This hub joins a floor robot's drive shaft to a soft tyre of 56 mm inside, 64 mm outside and 17 mm width, and has to pass 0.24 N m and carry up to 19 N among dust and hair. With depths counted outboard from the tyre's inboard face, the shaft comes in from the outboard side and ends at 2 mm; from 9.8 mm to that end it is 5.6 mm round with two flats 4.6 mm apart, tapers by 0.6° and has a cored hole in its tip. The gearcase reaches into the wheel with a ring of 10.6 to 13 mm diameter down to 8.5 mm, a bush housing inside that ring down to 10.2 mm, and a sump down to 13.9 mm, up to 22 mm from the axis, on which a 4.4 mm pin boss, 15 mm from the axis, goes down to 11.8 mm; 120,000 hubs are needed a year.

The gearcase reaches into the wheel from outboard, so the hub is a cup: a 2 mm web at the inboard face and a rim 2.1 mm thick at the web. ABS is stiff enough, and a TPE tyre can be moulded straight onto it.

A 9.6 mm boss rises to 9.8 mm inside the gearcase's ring, with about 0.5 mm between them. This makes a labyrinth against hair. Six spokes, 1.4 mm thick, brace boss and rim and stop at 8 mm, 0.5 mm short of the ring.

The boss's socket has the shaft's two flats, 7.8 mm long. At 0.24 N m each flat presses with about 113 N on 1.6 × 7.8 mm, a mean of 9 MPa. The torque goes through the flats, so the screw through the web's 3 mm hole only keeps the hub on.

The part in CadQuery (millimetres):

```python
"""Wheel hub."""

import math
import cadquery as cq

WALL = 2.2
DRAFT = 1.0
DEEP_DRAFT = 0.6
COVE = WALL / 2
BOSS_COVE = 0.6
CLEAR = {2: 2.2, 2.2: 2.5, 2.5: 2.8, 2.6: 3.0, 3: 3.3}
SPIGOT_D = 5.6
SPIGOT_FLAT = 2.3
TYRE_W = 17
HUB_R = 28
HUB_BOSS = 9.8
FLOOR = 2
SPOKE_TOP = 8


def tan(angle):
    return math.tan(math.radians(angle))


def two_flats(z, d, flat):
    half = math.sqrt((d / 2) ** 2 - flat**2)
    return (
        cq.Workplane("XY", origin=(0, 0, z))
        .moveTo(flat, half)
        .threePointArc((0, d / 2), (-flat, half))
        .lineTo(-flat, -half)
        .threePointArc((0, -d / 2), (flat, -half))
        .close()
        .val()
    )


def spigot(z0, z1, grow=0):
    """A shaft's end with two flats, which tapers from z0 to z1; grown, it is the socket."""
    lean = tan(DEEP_DRAFT) * abs(z1 - z0)
    ends = [two_flats(z, SPIGOT_D + 2 * by, SPIGOT_FLAT + by) for z, by in ((z0, grow), (z1, grow - lean))]
    return cq.Workplane(obj=cq.Solid.makeLoft(ends, True))


def at_spoke_root(edge):
    """Whether the edge is one where a spoke meets the floor, the boss or the rim."""
    c = edge.Center()
    r = math.hypot(c.x, c.y)
    off = math.degrees(math.atan2(c.y, c.x)) % 60 - 30
    # the long edges along the spokes' tops stay sharp
    return r > 4 and abs(r * math.sin(math.radians(off))) < 0.9 and edge.Length() < 20


# rim, floor and boss
rim_r = HUB_R - 2.1
hub = (
    cq.Workplane("XZ")
    .polyline(
        [
            (0, 0),
            (HUB_R, 0),
            (HUB_R - tan(DRAFT) * TYRE_W, TYRE_W),
            (rim_r + tan(DRAFT) * (TYRE_W - FLOOR), TYRE_W),
            (rim_r, FLOOR),
            (4.8, FLOOR),
            (4.8 - tan(DEEP_DRAFT) * (HUB_BOSS - FLOOR), HUB_BOSS),
            (0, HUB_BOSS),
        ]
    )
    .close()
    .revolve(360, (0, 0, 0), (0, 1, 0))
)
hub = hub.edges("%CIRCLE").filter(lambda e: abs(e.Center().z - FLOOR) < 0.01).fillet(COVE)

# spokes
length, width = HUB_R - 1 - 4, 1.4
low = 2 * tan(DEEP_DRAFT) * (FLOOR - 1)
high = 2 * tan(DEEP_DRAFT) * (SPOKE_TOP - FLOOR)
spoke = (
    cq.Workplane("XY", origin=(4 + length / 2, 0, 1))
    .rect(length + low, width + low)
    .workplane(offset=SPOKE_TOP - 1)
    .rect(length - high, width - high)
    .loft(ruled=True)
)
for k in range(6):
    hub = hub.union(spoke.rotate((0, 0, 0), (0, 0, 1), 60 * k + 30))
hub = hub.edges().filter(at_spoke_root).fillet(BOSS_COVE)

# socket and screw hole
hub = hub.cut(spigot(HUB_BOSS, FLOOR, 0.04))
hub = hub.cut(cq.Workplane("XY").circle(CLEAR[2.6] / 2).extrude(FLOOR))

result = hub
```
